Warm filtered air, at up to 60 °C, passes from a box in a machine's removable top section down into a round neck, and this seal closes the joint. The neck ends in a flat flange, 400 mm inside and 444 outside; the box's flat floor, with a 400 mm hole, comes to rest 10 mm above it. The top section is lowered on from above without any clamping at the joint, and the gap may differ by a few millimetres from machine to machine. Frame rails stand 230 mm from the neck's axis on two sides. Pressure differences are a few hundred pascals at most. Thirty a year.

Nothing clamps this joint, so the seal must close it under the top section's weight and forgive a gap that varies. Soft foam does both. I make the ring 15 mm thick for a 10 mm gap: it is squeezed by a third, and a gap of 13 mm would still leave 2 mm of squeeze.

The outside is 444 mm, the same as the flange, which leaves 8 mm to the rails for the foam to bulge. The inside is 404 mm, set back 2 mm from the flange's edge, so the foam does not start out in the air stream. That gives a seat 20 mm wide.

The ring is cut flat from sheet with a simple knife tool. Its rectangular section needs no mould.

The model, in FreeCAD:

```python
"""Neck gasket."""

import FreeCAD as App
import Part
from FreeCAD import Vector

NECK_FLANGE = 444
NECK_GASKET = (404, 15)


def ring(outside, inside, zs):
    base = Vector(0, 0, zs[0])
    length = zs[1] - zs[0]
    outer = Part.makeCylinder(outside / 2, length, base)
    return outer.cut(Part.makeCylinder(inside / 2, length, base))


def make_neck_gasket():
    # squeezed by a third
    return ring(NECK_FLANGE, NECK_GASKET[0], (0, NECK_GASKET[1]))


result = make_neck_gasket()
Part.show(result)
```
